This is the bottom plate of a small quadcopter frame, and everything else is built on it; 2,000 are needed a year. From its centre, with x to the nose, four arms 11 mm wide lie on it at 51° to the x axis. M3 screws from below clamp them at (±15.25, ±15.25) and at the centre. The centre screw is 10 mm long and must end flush with a nut whose top is 9 mm above the plate. M3 board screws also pass at (±10, ±10).

Posts with M3 threads stand at (71, ±12.4), (25.5, ±12.9), (-26, ±12.9) and (-66.5, ±9.8). Two upright camera plates have tabs 6 x 1.5 mm at x = 31.75 and 64.75, y = ±11.75. A strap goes round the plate between x = 41.8 and 57.3, and notches in the edges keep it there. Propellers of 127 mm turn about (±69.2, ±85.5). In a hard landing one arm screw pulls up with 550 N while the arm's root presses down near the centre. It flies outdoors, and every gram counts.

The hub sees the worst load, so the plate is 2 mm 7075-T6, which yields at about 500 MPa. I estimate 300 MPa there in the hard landing, still to be tested.

The outline widens to about 53 mm under the arms and narrows to about 31 at the nose and 26 at the tail, clear of the propellers. Windows lighten it, and hollows 1.2 mm deep leave a 0.8 mm skin over them. The hub, outer rails and screw seats have no such hollows.

Arm screws get close 3.1 mm holes, because they locate the arms; post screws get 3.2. A spot-face 1 mm deep sinks the centre screw: 1 mm of plate plus 9 above makes its 10 mm. The tab slots are 6.2 x 1.7, with drilled corners, since a cutter would leave them round.

Hollows and spot-face are all on the underside, so the sheet is drilled, hollowed and routed in one set-up, then tumbled and anodised.

The model, in build123d:

```python
"""Base plate."""

from build123d import *

PLATE_T = 2
CAMERA_T = 1.5
SKIN = 0.8  # left over every hollow; tumbling breaks all edges, which are drawn sharp
STACK_PITCH = 30.5  # standard 30.5 x 30.5 M3 flight stack
MINI_PITCH = 20  # standard 20 x 20 flight stack
POST_PAIRS = [(71, 12.4), (25.5, 12.9), (-26, 12.9), (-66.5, 9.8)]
CAMERA_GAP = 22  # standard mini FPV camera
SPOT_FACE_D, SPOT_FACE_DEPTH = 6.2, 1  # under the base, so that the centre screw ends flush with its nut
SCREW_HOLE = 3.2  # M3 clearance
CLAMP_HOLE = 3.1  # close M3 clearance, which locates the arms
STRAP_NOTCH = [(58.5, 15.4, 1), (57.3, 14.3, 1), (41.8, 14.3, 1), (40.6, 15.4, 1)]
REAR_SIDE_WINDOW = [(-63, 9, 1.5), (-49.6, 0.9, 5), (-30.6, 12.2, 1.4)]
REAR_DIAMOND_HALF = [(-19.6, 0, 4), (-26.6, 8.7, 4.5), (-41.2, 0, 1.5)]
FRONT_SIDE_WINDOW = [(39.7, 7.3, 1.5), (48, 2, 5), (62.5, 10.3, 1.4), (44.5, 10.3, 4)]
FRONT_DIAMOND_HALF = [(41.7, 0, 1.5), (28.6, 7.7, 4), (22.4, 0, 4)]
SIDE_BAY = (0, 10.2, 20.5)
CENTRE_WINDOW = [(0, 8.8, 0.9), (8, 15.9, 0.9), (-8, 15.9, 0.9)]
BASE_HALF = [(73.8, 0, 16), (79.3, 15.4, 4), *STRAP_NOTCH, (31, 17.8, 25), (17, 27, 2), SIDE_BAY, (-17, 27, 2), (-28, 16, 15), (-50, 13.7, 100),
             (-69.7, 12.9, 3.3), (-70, 7.4, 2), (-75.4, 3.4, 2.5)]
NOSE_WINDOW_HALF = [(70.4, 7.3, 1), (57.5, 0, 1.2)]
TAIL_WINDOW_HALF = [(-54.5, 0, 1.2), (-64.4, 6.4, 1.2), (-66.8, 0, 12)]
TRUSS_HOLLOW_HALVES = [
    [(-42.9, 0, 2.3), (-29.3, 8.1, 1.4), (-29.3, 13, 1.4), (-34.4, 13, 1.4), (-34.4, 9, 2), (-49.5, 0, 1.4)],
    [(-10.1, 0, 3.2), (-16.5, 12, 1.4), (-22.8, 12, 1.4), (-25.2, 8.3, 1.4), (-18.5, 0, 4.8)],
    [(10.1, 0, 3.2), (16.5, 12, 1.4), (22, 12, 1.4), (26.8, 6.8, 1.4), (21.3, 0, 4.8)],
    [(43.4, 0, 2.3), (27.6, 9.3, 1.4), (36.5, 9.3, 1), (36.5, 13, 1.4), (40, 13, 1.4), (40, 6.1, 2), (48, 1, 5.8), (57.8, 6.6, 1.4)],
]
TAIL_HOLLOW_HALF = [(-67.6, 0, 13), (-65.2, 6.6, 1.4), (-69.1, 6.6, 1.4), (-74.5, 2.8, 1.7)]
CAMERA_X = (POST_PAIRS[0][0] + POST_PAIRS[1][0]) / 2
CAMERA_Y = (CAMERA_GAP + CAMERA_T) / 2
CAMERA_L = 39
TAB_L = 6
TAB_PLAY = 0.2  # along and across the slots, which take the sheet as it is sold; a plate stands on its shoulders
TAB_X = (CAMERA_L - TAB_L) / 2
RELIEF_D, RELIEF_INSET = 0.8, 0.15  # drilled in the corners that a cutter leaves round


def left_and_right(half):
    """The whole outline from its left half."""
    return half + [(x, -y, r) for x, y, r in reversed(half) if y]


def pair(corners):
    """A window on the left, and its twin on the right."""
    return [corners, [(x, -y, r) for x, y, r in reversed(corners)]]


def square(pitch):
    """The holes of a board pattern, anticlockwise from the front left."""
    return [(i * pitch / 2, j * pitch / 2) for i, j in ((1, 1), (-1, 1), (-1, -1), (1, -1))]


def profile(corners):
    """A flat face with straight sides and rounded corners."""
    with BuildSketch() as sketch:
        with BuildLine():
            FilletPolyline([c[:2] for c in corners], radius=[c[2] for c in corners], close=True)
        make_face()
    return sketch.sketch


POSTS = [(x, side * y) for x, y in POST_PAIRS for side in (1, -1)]
STACK = square(STACK_PITCH)
MINI_STACK = square(MINI_PITCH)
TAB_SLOTS = [(CAMERA_X + end * TAB_X, side * CAMERA_Y) for end in (1, -1) for side in (1, -1)]
SLOT_L, SLOT_W = TAB_L + TAB_PLAY, CAMERA_T + TAB_PLAY
TRUSS_WINDOWS = [*pair(REAR_SIDE_WINDOW), left_and_right(REAR_DIAMOND_HALF), left_and_right(FRONT_DIAMOND_HALF), *pair(FRONT_SIDE_WINDOW)]
BASE_WINDOWS = [*TRUSS_WINDOWS, *pair(CENTRE_WINDOW), left_and_right(NOSE_WINDOW_HALF), left_and_right(TAIL_WINDOW_HALF)]
TRUSS_HOLLOWS = [left_and_right(half) for half in TRUSS_HOLLOW_HALVES]
BASE_HOLLOWS = [*TRUSS_HOLLOWS, left_and_right(TAIL_HOLLOW_HALF)]


def slot_reliefs():
    return [(x + i * (SLOT_L / 2 - RELIEF_INSET), y + j * (SLOT_W / 2 - RELIEF_INSET)) for x, y in TAB_SLOTS for i in (1, -1) for j in (1, -1)]


def tab_slots():
    """The four slots that hold the camera plates, with their corner reliefs."""
    with BuildSketch() as slots:
        with Locations(TAB_SLOTS):
            Rectangle(SLOT_L, SLOT_W)
        with Locations(slot_reliefs()):
            Circle(RELIEF_D / 2)
    return slots.sketch


with BuildPart() as plate:
    with BuildSketch():
        add(profile(left_and_right(BASE_HALF)))
        for window in BASE_WINDOWS:
            add(profile(window), mode=Mode.SUBTRACT)
    extrude(amount=PLATE_T)
    with BuildSketch():
        for hollow in BASE_HOLLOWS:
            add(profile(hollow))
    extrude(amount=PLATE_T - SKIN, mode=Mode.SUBTRACT)
    extrude(tab_slots(), amount=PLATE_T, mode=Mode.SUBTRACT)
    with Locations(POSTS):
        Hole(SCREW_HOLE / 2)
    with Locations(STACK + MINI_STACK):
        Hole(CLAMP_HOLE / 2)
    with Locations(Rot(180, 0, 0)):
        CounterBoreHole(CLAMP_HOLE / 2, SPOT_FACE_D / 2, SPOT_FACE_DEPTH)

result = plate.part
```
